A technician pulls this piece to unlatch an optical module and draw it out of its cage, among plugged cables. It moves 2.0 mm with a steel latch collar and must take 90 N.

Datum: the collar's front edge, y=0 (forward positive), on the centreline; z=0 midway between its side tongues. The collar is 0.3 strip, ±8.65 outside, top at z=4.4. Eight tongues, 2.5 wide and measured to mid-strip, project from it: four on top at x=±2.1 and ±6.25, to y=3.3, turned down 0.95; four at the sides at z=±1.8, to y=2.0, turned inward 0.95.

A fibre plug, 12.6 × 7.8, and a dust plug's flange, 13.3 × 8.4, must pass along the axis x=0, z=-1.6, over the first 35. The grip starts at least 35 ahead of the edge. Limits: 21 wide, 70 long. 200,000 a year, up to 70 °C.

The eight turned tongues are there to be buried, so I mould the tab in TPU straight over them. Their backs offer 8 x 2.5 x 0.8 = 16 mm², and 90 N presses the plastic with 5.6 MPa. That hold should be tested hot.

Two posts enclose the side tongues and a cross bar encloses the top ones. The posts stand 13.6 apart and the bar's underside is at z=2.7, so both plugs pass.

From the posts, two rails run forward and narrow to 2.1 x 3.0. Each has 6.0 mm² for 45 N, or 7.5 MPa. They dip by 2.2 before the grip. That offset adds bending: 45 x 2.2 = 99 N·mm on a section modulus of 2.8 mm³ is up to 35 MPa on top of the 7.5. The soft rail sheds part of it as it straightens, but how much is open, so the rails too should be pulled to 90 N hot.

The rails join in a half-round rim, filled by a web 1.4 thick that fingers can pinch. It starts 43 mm ahead of the collar, with a rib 2.0 high along its edge. The whole tab reaches 56 mm forward.

The model, in FreeCAD:

```python
"""Pull tab. Origin: on the collar's front edge, between its side barbs.

The sizes below count from the module's own zero, 71.2 behind that origin and 6.8 below it; the last line moves the tab."""

import math

import FreeCAD as App
import Part
from FreeCAD import Vector

SHEET, BEND_R = 0.3, 0.3
COLLAR_Y = (62.1, 71.2)
COLLAR_X, COLLAR_TOP_Z = 8.5, 11.05
BARB_W, BARB_REACH = 2.5, 0.95  # eight bent barbs anchor the pull tab
TOP_BARB_X, TOP_BARB_Y, SIDE_BARB_Z, SIDE_BARB_Y = (2.1, 6.25), 74.5, (5.0, 8.6), 73.2
POST_X, POST_Y, POST_Z = (6.8, 9.4), (69.4, 74.0), 2.8
RAIL_X, RAIL_W, RAIL_H, RAIL_Z, WAIST_Y = 7.85, 2.1, 3.0, 10.4, 88.0
GRIP_Y, LOOP_Y, GRIP_T, GRIP_RIB = 114.1, 118.5, 1.4, (1.0, 2.0)
ARCH_Y, ARCH_Z = (99.5, 103.0, 109.5, 113.0), 8.2
RAIL_PATH = [(WAIST_Y, RAIL_Z), *zip(ARCH_Y, (RAIL_Z, ARCH_Z, ARCH_Z, RAIL_Z)), (LOOP_Y, RAIL_Z)]
RAIL_BEND_R, BAR_Y, BAR_Z, BAR_RIB = 3.0, 75.2, (9.5, 11.8), (0.9, 0.2)
TAB_ORIGIN = Vector(0, COLLAR_Y[1], sum(SIDE_BARB_Z) / 2)
AXIS_Z = 5.2

XY = App.Rotation()
XZ = App.Rotation(Vector(1, 0, 0), 90)
YZ = App.Rotation(Vector(1, 1, 1), 120)


def block(width, y0, y1, z0, z1, x, r, draft):
    """A rounded rectangle at z0 that narrows by its draft toward z1."""
    height = abs(z1 - z0)
    inset = height * math.tan(math.radians(draft))
    w, d = width / 2, (y1 - y0) / 2
    # the wedge narrows along its own y
    solid = Part.makeWedge(-w, 0, -d, inset - d, inset - w, w, height, d, d - inset, w - inset)
    solid.Placement = App.Placement(
        Vector(x, (y0 + y1) / 2, z0), App.Rotation(Vector(0, 1, 0), Vector(0, 0, z1 - z0))
    )
    edges = [e for e in solid.Edges if abs(e.CenterOfMass.z - (z0 + z1) / 2) < 0.01]
    return solid.makeFillet(r, edges)


def rounded(width, height, r, x, y, origin, rotation):
    """A wire of a rectangle with round corners, centred on (x, y) of the plane at the origin."""
    a, b = width / 2 - r, height / 2 - r
    arcs = [
        Part.makeCircle(r, Vector(x + cx, y + cy, 0), Vector(0, 0, 1), angle, angle + 90)
        for cx, cy, angle in ((a, b, 0), (-a, b, 90), (-a, -b, 180), (a, -b, 270))
    ]
    edges = []
    for arc, following in zip(arcs, arcs[1:] + arcs[:1]):
        edges += [arc, Part.makeLine(arc.Vertexes[-1].Point, following.Vertexes[0].Point)]
    wire = Part.Wire(edges)
    wire.Placement = App.Placement(origin, rotation)
    return wire


def bent_path(points, r):
    """An open wire along the points, with an arc at each corner."""
    edges = []
    start = points[0]
    for before, corner, after in zip(points, points[1:], points[2:]):
        u = (corner - before).normalize()
        v = (after - corner).normalize()
        half = u.getAngle(v) / 2
        arc_start = corner - u * (r * math.tan(half))
        arc_mid = corner + (v - u).normalize() * (r / math.cos(half) - r)
        arc_end = corner + v * (r * math.tan(half))
        edges += [Part.makeLine(start, arc_start), Part.Arc(arc_start, arc_mid, arc_end).toShape()]
        start = arc_end
    edges.append(Part.makeLine(start, points[-1]))
    return Part.Wire(edges)


def barb(origin, normal, length):
    """A strip that runs along y from the origin on its outer face, then bends inward."""
    end, depth = length + SHEET / 2, BARB_REACH + SHEET / 2
    outer_r = BEND_R + SHEET
    bend = end - outer_r
    along = Vector(0, 1, 0)
    outward = normal.cross(along)

    def at(u, v):
        return origin - normal * (BARB_W / 2) + along * u + outward * v

    def arc_mid(r):
        return at(bend + r * math.sqrt(0.5), -outer_r + r * math.sqrt(0.5))

    strip = Part.makePolygon([at(bend, -SHEET), at(0, -SHEET), at(0, 0), at(bend, 0)])
    outer_arc = Part.Arc(at(bend, 0), arc_mid(outer_r), at(end, -outer_r)).toShape()
    tip = Part.makePolygon(
        [at(end, -outer_r), at(end, -depth), at(end - SHEET, -depth), at(end - SHEET, -outer_r)]
    )
    inner_arc = Part.Arc(at(end - SHEET, -outer_r), arc_mid(BEND_R), at(bend, -SHEET)).toShape()
    profile = Part.Wire(strip.Edges + [outer_arc] + tip.Edges + [inner_arc])
    return Part.Face(profile).extrude(normal * BARB_W)


def pull_tab_outside():
    """The pull tab before the collar and its barbs take their room."""
    top = RAIL_Z + RAIL_H / 2
    post_x, post_w = sum(POST_X) / 2, POST_X[1] - POST_X[0]

    # rail: it narrows from the post to the waist, then arches before the grip
    foot_y = POST_Y[1] - 1
    foot = rounded(post_w - 0.2, RAIL_H + 0.4, 0.6, post_x, RAIL_Z - 0.3, Vector(0, foot_y, 0), XZ)
    waist = rounded(RAIL_W, RAIL_H, 0.6, RAIL_X, RAIL_Z, Vector(0, WAIST_Y, 0), XZ)
    rail = Part.makeLoft([foot, waist], True)
    path = bent_path([Vector(RAIL_X, y, z) for y, z in RAIL_PATH], RAIL_BEND_R)
    arch = path.makePipeShell([waist], True, False)
    post = block(post_w, *POST_Y, RAIL_Z, POST_Z, x=post_x, r=0.6, draft=1)
    post_end = min(post.Faces, key=lambda f: f.CenterOfMass.z)
    post = post.makeFillet(0.4, post_end.Edges)
    post = post.fuse(block(post_w, *POST_Y, RAIL_Z, top, x=post_x, r=0.6, draft=1))
    tab = rail.fuse(arch).fuse(post)
    tab = tab.fuse(tab.mirror(Vector(0, 0, 0), Vector(1, 0, 0)))

    # rim and web of the grip
    rim_profile = rounded(RAIL_W, RAIL_H, 0.6, RAIL_X, RAIL_Z, Vector(0, LOOP_Y, 0), XZ)
    rim = Part.Face(rim_profile).revolve(Vector(0, LOOP_Y, 0), Vector(0, 0, 1), 180)
    web_z = RAIL_Z - GRIP_T / 2
    web_sides = Part.makePolygon(
        [
            Vector(-RAIL_X, LOOP_Y, web_z),
            Vector(-RAIL_X, GRIP_Y - 1.2, web_z),
            Vector(RAIL_X, GRIP_Y - 1.2, web_z),
            Vector(RAIL_X, LOOP_Y, web_z),
        ]
    )
    web_arc = Part.Arc(
        Vector(RAIL_X, LOOP_Y, web_z), Vector(0, LOOP_Y + RAIL_X, web_z), Vector(-RAIL_X, LOOP_Y, web_z)
    ).toShape()
    web = Part.Face(Part.Wire(web_sides.Edges + [web_arc])).extrude(Vector(0, 0, GRIP_T))
    web_notch = Part.Face(
        rounded(2 * RAIL_X - RAIL_W + 0.2, 12, 1.2, 0, GRIP_Y - 6, Vector(0, 0, RAIL_Z - GRIP_T), XY)
    ).extrude(Vector(0, 0, 2 * GRIP_T))
    rib = Part.Face(
        rounded(*GRIP_RIB, 0.3, GRIP_Y + GRIP_RIB[0] / 2 - 0.1, RAIL_Z, Vector(-RAIL_X, 0, 0), YZ)
    ).extrude(Vector(2 * RAIL_X, 0, 0))
    tab = tab.fuse(rim).fuse(web.cut(web_notch)).fuse(rib)

    # cross bar between the posts, with a rib along its front
    bar_end = BAR_Y + 3
    cross_bar = Part.makeBox(
        2 * RAIL_X, bar_end - COLLAR_Y[1], BAR_Z[1] - BAR_Z[0], Vector(-RAIL_X, COLLAR_Y[1], BAR_Z[0])
    )
    bar_notch = Part.Face(
        rounded(2 * POST_X[0] + 0.2, 12, 3, 0, BAR_Y + 6, Vector(0, 0, BAR_Z[0] - 1), XY)
    ).extrude(Vector(0, 0, BAR_Z[1] - BAR_Z[0] + 2))
    recess = block(2 * POST_X[0] - 0.2, POST_Y[0], BAR_Y - BAR_RIB[0], BAR_Z[0], BAR_Z[0] + BAR_RIB[1], x=0, r=0.8, draft=20)
    return tab.fuse(cross_bar.cut(bar_notch)).cut(recess)


def collar_room():
    """What the pull tab leaves free between its posts."""
    width = 2 * COLLAR_X + SHEET
    return Part.makeBox(width, COLLAR_Y[1] - COLLAR_Y[0], 20, Vector(-width / 2, COLLAR_Y[0], AXIS_Z - 10))


tab = pull_tab_outside().cut(collar_room())

# barbs, which stand across the pull inside the pull tab
barb_y = COLLAR_Y[1] - 1
for x, z in zip(TOP_BARB_X, SIDE_BARB_Z):
    top_barb = barb(Vector(x, barb_y, COLLAR_TOP_Z + SHEET / 2), Vector(1, 0, 0), TOP_BARB_Y - barb_y)
    side_barb = barb(Vector(COLLAR_X + SHEET / 2, barb_y, z), Vector(0, 0, -1), SIDE_BARB_Y - barb_y)
    for tool in (top_barb, side_barb):
        tab = tab.cut(tool).cut(tool.mirror(Vector(0, 0, 0), Vector(1, 0, 0)))

result = tab.removeSplitter().translated(TAB_ORIGIN * -1)
Part.show(result)
```
